This lid closes a shielded 1U rack panel over its cable terminations, and an installer takes it off by hand. Heights are from the panel's underside, depths from its face. In front it meets a steel flange 419 mm wide and 1.5 mm thick, whose top is at 43.65 mm, the height limit, and which ends at a depth of 10.5 mm. It rests on side walls 441 mm apart outside, level at a height of 42.85 mm to a depth of 39 mm and then falling at 20 degrees. Two M3 threads lie 213.2 mm either side of the middle, 29 mm down that slope. Twenty-four cables of up to 8.5 mm leave at the rear, 16.9 mm apart in three groups of eight with centres 141.4 mm apart, over earthed ramps that are 6.5 mm high at a depth of 77.2 mm. The lid must end before 85 mm and screen signals up to 500 MHz. Yearly need: 30,000.

The lid carries no load, so 0.8 mm galvanised DX51D is enough. It is stamped in a progressive die and powder coated, with the contact faces masked.

Screws along the front would be slow, so a lip steps down and tucks 6 mm under the flange. Sliding the lid back 8 mm frees it. The lip lies 1.3 mm below the flange, and a soft strip of conductive fabric over foam, 2 mm high and 4 mm wide, is glued along the bare lip and closes the gap to bare zinc. Its top is rounded, so it slides in under the flange's edge, which squeezes it by 0.7 mm.

Stamped dimples would save the strip, but they don't close the seam surely. With 13 of them 33.8 mm apart, an eighteenth of the 600 mm wavelength at 500 MHz, it stays electrically short only if all of them touch. Nothing presses dimples that are just as high as their gap: a lip 0.1 mm low leaves them open, and each one that misses makes a slot of 67.6 mm, a ninth of the wavelength. Taller dimples would not cure this: at the front the lid rests only on the side walls, so the outermost two would bow the lip down and off the zinc between them.

The strip is chosen to push with at most 0.05 N/mm at its 0.7 mm squeeze, 21 N in all. If that push were steady, it would bow the middle of the lip down by 1.2 mm (440 mm span, second moment about 100 mm⁴ with the lid's folds). But it fades as the lip gives way, and the two settle with about 0.2 mm of squeeze left in the middle, so a lip 0.1 mm low still touches all along.

The sheet follows the side walls and turns down at a depth of 78 mm. Each cable gets a notch 10 mm wide. The 6.9 mm teeth between neighbouring notches reach down to the earthed ramps and close most of the rear. Two 4 mm holes take the M3 screws with 0.5 mm of play all round.

The part in FreeCAD (millimetres):

```python
"""Cover. Its front seam closes on a soft conductive gasket, glued along its lip; pushed forward, its rear wall wedges on the earthed ramps."""

from math import cos, radians, sin, tan
import FreeCAD as App
import Part
from FreeCAD import Vector

rack_h = 43.65
port_pitch, group_pitch = 16.9, 141.4
group_xs = [-group_pitch, 0, group_pitch]
port_xs = [(i - 3.5) * port_pitch for i in range(8)]
ports = [g + x for g in group_xs for x in port_xs]
plate_t, flange_w, top_flange = 1.5, 419, 10.5
body_w, cover_t, seam = 441, 0.8, 1
crease_y, cover_depth, slope = 39, 78, 20
thumb_x, thumb_down = 213.2, 29
tuck_y, joggle_angle, cable_notch, cover_gap = 4.5, 45, 10, 0.5
gasket_h, gasket_squeeze = 2, 0.7  # the lip lies lower than the flange by their difference
tray_t = 1.5
floor_z = plate_t + tray_t
rail_h = 4.5
rail_z = floor_z + rail_h
standoff_h = 6
board_rear = 55.5
board_t = 1.6
board_z = rail_z + standoff_h + board_t
strip_t = 1
ramp = 25
knee_y = board_rear + 1
ramp_origin = Vector(0, knee_y + strip_t / 2 * tan(radians(ramp / 2)), board_z + strip_t)
thumb_thread = (3, 5)
slope_normal = Vector(0, sin(radians(slope)), cos(radians(slope)))


def bent(points, t, r):
    """Section of sheet t thick about a middle line, bent with the inside radius r."""
    corners = [Vector(0, y, z) for y, z in points]
    path = [(corners[0], (corners[1] - corners[0]).normalize())]
    for a, b, c in zip(corners, corners[1:], corners[2:]):
        before, after = (b - a).normalize(), (c - b).normalize()
        setback = (r + t / 2) * tan(before.getAngle(after) / 2)
        path += [(b - before * setback, before), (b + after * setback, after)]
    path.append((corners[-1], (corners[-1] - corners[-2]).normalize()))

    left = [p + Vector(1, 0, 0).cross(d) * (t / 2) for p, d in path]
    right = [p - Vector(1, 0, 0).cross(d) * (t / 2) for p, d in path]
    edges = [Part.LineSegment(left[i], right[i]).toShape() for i in (0, -1)]
    for side in (left, right):
        for a, b in zip(side[::2], side[1::2]):
            edges.append(Part.LineSegment(a, b).toShape())
        for i in range(1, len(path) - 1, 2):
            a, b = side[i], side[i + 1]
            before, after = path[i][1], path[i + 1][1]
            rise = (b - a).Length / 2 * tan(before.getAngle(after) / 4)
            middle = (a + b) * 0.5 + (before - after).normalize() * rise
            edges.append(Part.Arc(a, middle, b).toShape())
    return Part.Face(Part.Wire(Part.sortEdges(edges)[0]))


def extrude_both(section, width):
    return section.translated(Vector(-width / 2, 0, 0)).extrude(Vector(width, 0, 0))


def on_slope(y, under):
    """(y, z) of a point that lies so far under the outside of the cover's slope."""
    return y, rack_h - (y - crease_y) * tan(radians(slope)) - under / cos(radians(slope))


def crease(under):
    return crease_y - under * tan(radians(slope / 2)), rack_h - under


m, drop, joggle_y = cover_t / 2, plate_t + gasket_h - gasket_squeeze, top_flange + 0.3
top, lip_back = rack_h - m, joggle_y + drop / tan(radians(joggle_angle))
foot_z = ramp_origin.z - (cover_depth - cover_t - ramp_origin.y) * tan(radians(ramp))

cover = extrude_both(
    bent(
        [(lip_back + 1.2, top), crease(m), on_slope(cover_depth - m, m), (cover_depth - m, foot_z)],
        cover_t,
        cover_t,
    ),
    body_w,
)

# joggled lip, tucked under the front plate's flange
lip = extrude_both(
    bent(
        [(tuck_y, top - drop), (joggle_y, top - drop), (lip_back, top), (lip_back + 1.2, top)],
        cover_t,
        cover_t,
    ),
    flange_w - 2 * 0.2,
)

tongue_w = (body_w - flange_w) / 2 - seam  # the seam beside the flange runs on past the joggle as its relief
tongue_y = plate_t + cover_gap
tongues = [
    Part.makeBox(tongue_w, lip_back + 1.2 - tongue_y, cover_t, Vector(x, tongue_y, top - m))
    for x in (-body_w / 2, body_w / 2 - tongue_w)
]
cover = cover.multiFuse([lip] + tongues).removeSplitter()

# cable notches
notch = Part.makeBox(
    cable_notch,
    cover_t,
    2 * cable_notch,
    Vector(-cable_notch / 2, cover_depth - cover_t, foot_z - cable_notch),
)
notch = notch.makeFillet(3.5, [e for e in notch.Edges if e.Length < 2 * cover_t])
cover = cover.cut([notch.translated(Vector(x, 0, 0)) for x in ports])

thumb_y = crease_y + thumb_down * cos(radians(slope))
thumb_z = rack_h - thumb_down * sin(radians(slope))
cover = cover.cut(
    [
        Part.makeCylinder(
            thumb_thread[0] / 2 + cover_gap,
            2 * cover_t,
            Vector(s * thumb_x, thumb_y, thumb_z),
            slope_normal * -1,
        )
        for s in (-1, 1)
    ]
)

result = cover.removeSplitter()
Part.show(result)
```
